Housing of a DN 350 vacuum valve with a swinging gate. Datum: bore axis, rear face z = 0, side pocket toward −x.

- Rear: flat JIS B 2290 350 A, twelve M12 on 420, mating O-ring at 380 to 396.
- Front: a flange ring on z = 96, 24 M8 on 450.
- Gate, 384 across, clamped at z 26 to 42 by a ring of 426 that rises to z 59; its 361.6 mm spigot seals in the body at z 63 to 69. Both enter from −x. Pads at radius 183 press on z 25 with 26 kN.
- Annular air piston, radii 185 to 217, z 77 to 96; eight 12 mm rods on 402 join it to the ring and move 5 mm.
- Pocket cover: joint at x −260, M10 at y 269 and −283, z 14 and 82.
- Shaft sleeve, 40 mm, 23 deep, at (−183, −245); actuator M6 at (−218, −272), (−147, −243), (−184, −203).
- Vacuum 1e-8 mbar, bake 120 °C; 200 a year.

The heights stack up to the 96 mm between the faces: a 25 mm seat wall, a 34.5 mm slot for gate and raised ring, a 13.5 mm roof and a 23 mm deep air chamber. I mill it from 6061 plate, which can stay bare in vacuum and needs no casting tools for 200 a year. Bore, chamber and seal groove are turned in a vertical lathe, because they must be concentric.

The slot opens at the joint, so cutters reach its near part from there, and later the gate enters. Its far wall lies 476 mm in, too deep for a cutter that fits the 34.5 mm opening, so a disc cutter let down the bore mills that side, up to 41 mm past the bore's edge. Its roof has a local pocket, up to z 66, above the shaft. The M12 threads are blind: with the pilot they go 19.5 mm deep and leave 5.5 mm to the vacuum.

Each rod bore is 12.4 mm, so the rod runs clear of it, and has two O-ring glands 7.7 mm apart. That exceeds the 5 mm stroke, so the same length of rod doesn't pass both seals. Drillings from the rim vent the gap between them. The air lines are straight drillings with plugged mouths.

CAD program (CadQuery, mm):

```python
"""Body."""

from math import atan2, cos, degrees, radians, sin, sqrt, tan
import cadquery as cq


def polar(r, angle, centre=(0, 0)):
    return (centre[0] + r * cos(radians(angle)), centre[1] + r * sin(radians(angle)))


def ring_of(r, count, start=0):
    return [polar(r, start + i * 360 / count) for i in range(count)]


BORE_R = 175
BOLTS, BOLT_TAP, BOLT_SINK = ring_of(210, 12, 15), (12, 16), 15  # JIS B 2290 350 A flat flange, M12
BODY_T = 96
BODY_R, BACK_R, FOOT_R, LEAN = 240, 560, 100, 16
JOINT, TOP, BOTTOM, SEAM = -260, 280, -300, 0.8
FLANGE_SCREWS = ring_of(225, 24, 7.5)
FRONT_EYES, REAR_EYES = [(-163, 216), (-163, -250)], [(-91, -248)]
PIVOT = (-183, -245)
SEAT, ROOF, WALL, SLOT_BOTTOM = 25, 59.5, 24, -270  # gate slot
BONNET_SCREWS = [(y, z) for y in (269, -283) for z in (14, BODY_T - 14)]
GUIDE_PINS = [(JOINT, y, 40) for y in (273, -288)]  # they carry the unscrewed bonnet, which fits one way only
FLANGE_DOWELS = [polar(227, a) for a in (30, 195)]
GUIDE_PIN, FLANGE_DOWEL = (8, 22, 33), (6, 10, 6)  # diameter, length in the body and proud of it
SCREW_ROOM = (40, 66, PIVOT[0] + 16)  # in the roof of the slot: width, height and end
SPIGOT_R = 181
LID_SEAL_R = 180
PIN_R = 201
PIN_COUNT = 8
PIN_BORE, PIN_GLAND, PIN_SEALS = 12.4, (15.8, 3.2), (62.4, 70.1)  # the seals lie further apart than the lift
PIN_VENTS, PIN_VENT_D = {0: 0, 1: 45, 2: 90, 4: 67.5, 5: 292.5, 6: 270, 7: 315}, 2.5  # pin: way out; that of 4 passes 3
CHAMBER_IN, CHAMBER_OUT, CHAMBER_Z = 185, 217, 73
PINS = ring_of(PIN_R, PIN_COUNT)
DRIVE_ANGLE = 24
HOUSING_SCREWS = [(43, -10), (-34, -12.5), (-16.5, 39)]
SLEEVE_D = 40
AXIS_X = 29
ROD_AT = 25.5
AIR_PORT, BLEED_PORT = (AXIS_X + ROD_AT, -13), (AXIS_X - ROD_AT, 35)
BLEED_RISER = cq.Vector(polar(228, 274))
BLEED_D = 3
BLEED_Z = 5
BLEED_JET = 0.8
CATCH_Y = -251
CATCH_SCREWS = (5, 14)
FLANGE_TAP = (8, 26)
BONNET_TAP = (10, 18)
HOUSING_TAP = (6, 13)
CATCH_TAP = (3, 8)
PLUG_TAP = (6, 10)
EYE_TAP = (8, 16)
BLEED_TAP = (4, 9)
SLEEVE_GLAND, PORT_GLAND, AIR_D = (47, 2), (9, 1.15), 4
DRIVE = (
    cq.Location((*PIVOT, 0))
    * cq.Location((0, 0, 0), (0, 0, 1), DRIVE_ANGLE)
    * cq.Location((0, 0, 0), (0, 1, 0), 180)
)


def on_drive(point):
    """A point of the drive's own frame, in that of the body."""
    return cq.Vector((DRIVE * cq.Location((*point, 0))).toTuple()[0])


AIR_RISER = on_drive(AIR_PORT)
AIR_Z, AIR_END = CHAMBER_Z + 1.5, cq.Vector(polar(208, 207))  # the drilling into the ring chamber
AIR_WAY = (AIR_END - AIR_RISER).normalized()
AIR_MOUTH = AIR_RISER + AIR_WAY * ((BOTTOM - 1 - AIR_RISER.y) / AIR_WAY.y) + cq.Vector(0, 0, AIR_Z)
AIR_DEPTH = (AIR_END - AIR_MOUTH).dot(AIR_WAY)
JET = on_drive(BLEED_PORT)
BLEED_WAY = (BLEED_RISER - JET).normalized()  # from the joint along the rear wall
BLEED_MOUTH = JET + BLEED_WAY * ((JOINT - 1 - JET.x) / BLEED_WAY.x) + cq.Vector(0, 0, BLEED_Z)
BLEED_DEPTH = (BLEED_RISER - BLEED_MOUTH).dot(BLEED_WAY) + 3
COARSE = {2: 0.4, 3: 0.5, 4: 0.7, 5: 0.8, 6: 1, 8: 1.25, 10: 1.5, 12: 1.75}
X = cq.Vector(1, 0, 0)
Z = cq.Vector(0, 0, 1)


def level(z, points):
    return [(*p, z) for p in points]


def drill(part, points, way, *steps, sink=0):
    """Holes in the part; each step is a diameter and its depth, sink a countersink."""
    points = [cq.Vector(p) for p in points]
    for d, depth in steps:
        holes = [cq.Solid.makeCylinder(d / 2, depth, p, way) for p in points]
        part = part.cut(cq.Compound.makeCompound(holes))
    if sink:
        cones = [cq.Solid.makeCone(sink / 2, 0.5, sink / 2 - 0.5, p, way) for p in points]
        part = part.cut(cq.Compound.makeCompound(cones))
    return part


def tap_drill(m, depth):
    pitch = COARSE[m]
    return round(m - pitch, 1), depth + min(3 * pitch, 3.5)


def tap(part, points, way, m, depth, sink=0):
    return drill(part, points, way, (m, depth), tap_drill(m, depth), sink=sink)


def turned(profile):
    """A profile of (r, z) revolved about z."""
    return cq.Workplane("XZ").polyline(profile).close().revolve(360, (0, 0, 0), (0, 1, 0))


def dowel_seat(d, inside, _):
    return d - 0.02, inside + 1


def body_outline(z=0, inset=0, bottom=BOTTOM):
    r, lean = BODY_R - inset, radians(LEAN)
    centre = (-sqrt((BACK_R - BODY_R) ** 2 - (BACK_R - TOP) ** 2), TOP - BACK_R)
    shoulder, foot = polar(r, degrees(atan2(-centre[1], -centre[0]))), polar(r, LEAN - 90)
    heel = ((r + bottom * cos(lean)) / sin(lean), bottom)
    trim = FOOT_R * tan(lean / 2)  # the heel is rounded with FOOT_R
    return (
        cq.Workplane("XY", origin=(0, 0, z))
        .moveTo(*foot)
        .lineTo(*polar(trim, LEAN, heel))
        .tangentArcPoint((heel[0] - trim, bottom), relative=False)
        .lineTo(JOINT - inset, bottom)
        .lineTo(JOINT - inset, TOP - inset)
        .lineTo(centre[0], TOP - inset)
        .tangentArcPoint(shoulder, relative=False)
        .threePointArc((r, 0), foot)
        .close()
    )


BODY_BORE = [(188, 0), (188, 1.5), (185, 1.5), (BORE_R, 5), (BORE_R, ROOF - 1), (SPIGOT_R + 1.4, ROOF - 1),
             (SPIGOT_R, ROOF + 1.7), (SPIGOT_R, CHAMBER_Z), (BORE_R, CHAMBER_Z), (BORE_R, BODY_T)]
CHAMBER = [(CHAMBER_IN - 1, BODY_T), (CHAMBER_IN, BODY_T - 3), (CHAMBER_IN, CHAMBER_Z), (CHAMBER_OUT, CHAMBER_Z),
           (CHAMBER_OUT, BODY_T - 3), (CHAMBER_OUT + 1, BODY_T)]
LID_GROOVE = [(LID_SEAL_R + r, BODY_T - z) for r, z in ((-2.3, 0), (-2.3, 2.7), (2.3, 2.7), (2.3, 0))]


def screw_room():
    width, top, end = SCREW_ROOM
    return (
        cq.Workplane("YZ", origin=(JOINT, PIVOT[1], top - 12))
        .rect(width, 24)
        .extrude(end - JOINT)
        .edges("|X")
        .fillet(8.5)
    )


def pin_vents():
    """Mouth, way and depth of the drillings that open the gap between the two seals of each pin to the room."""
    blank, z = body_outline().extrude(BODY_T).val(), sum(PIN_SEALS) / 2
    for pin, angle in PIN_VENTS.items():
        ray = cq.Edge.makeLine(cq.Vector(*PINS[pin], z), cq.Vector(*polar(400, angle, PINS[pin]), z))
        depth = round(ray.intersect(blank).Edges()[0].Length()) + 2
        yield (*polar(depth, angle, PINS[pin]), z), cq.Vector(polar(-1, angle)), depth


body = body_outline().extrude(BODY_T).faces("<X").edges("|Y").chamfer(SEAM)
body = body.cut(body_outline(SEAT, WALL, SLOT_BOTTOM).extrude(ROOF - SEAT))
for profile in ([(0, 0), *BODY_BORE, (0, BODY_T)], CHAMBER, LID_GROOVE):
    body = body.cut(turned(profile))
body = body.cut(screw_room())
body = drill(body, level(CHAMBER_Z, PINS), -Z, (PIN_BORE, 16))
body = drill(body, [(*p, z - PIN_GLAND[1] / 2) for z in PIN_SEALS for p in PINS], Z, PIN_GLAND)
for mouth, inward, depth in pin_vents():
    body = drill(body, [mouth], inward, (PIN_VENT_D, depth))
body = drill(body, GUIDE_PINS, X, dowel_seat(*GUIDE_PIN))
body = drill(body, level(BODY_T, FLANGE_DOWELS), -Z, dowel_seat(*FLANGE_DOWEL))
body = tap(body, level(0, BOLTS), Z, *BOLT_TAP, sink=BOLT_SINK)
body = tap(body, level(BODY_T, FLANGE_SCREWS), -Z, *FLANGE_TAP)
body = tap(body, level(BODY_T, FRONT_EYES), -Z, *EYE_TAP)
body = tap(body, level(0, REAR_EYES), Z, *EYE_TAP)
body = tap(body, [(JOINT, *p) for p in BONNET_SCREWS], X, *BONNET_TAP)
body = tap(body, [on_drive(p) for p in HOUSING_SCREWS], Z, *HOUSING_TAP)
body = tap(body, [(JOINT + x, CATCH_Y, BODY_T) for x in CATCH_SCREWS], -Z, *CATCH_TAP)
body = drill(body, [PIVOT], Z, (SLEEVE_D, SEAT), SLEEVE_GLAND)
body = drill(body, [AIR_RISER], Z, (AIR_D, AIR_Z + 2), PORT_GLAND)
body = drill(body, [AIR_MOUTH], AIR_WAY, (AIR_D, AIR_DEPTH))
body = tap(body, [AIR_MOUTH], AIR_WAY, *PLUG_TAP)
body = drill(body, [JET], Z, (BLEED_JET, BLEED_Z), PORT_GLAND)
body = drill(body, [BLEED_MOUTH], BLEED_WAY, (BLEED_D, BLEED_DEPTH))
body = tap(body, [BLEED_MOUTH], BLEED_WAY, *BLEED_TAP)
body = drill(body, [BLEED_RISER + Z * BODY_T], -Z, (AIR_D, BODY_T - BLEED_Z + 1), PORT_GLAND)

result = body
```
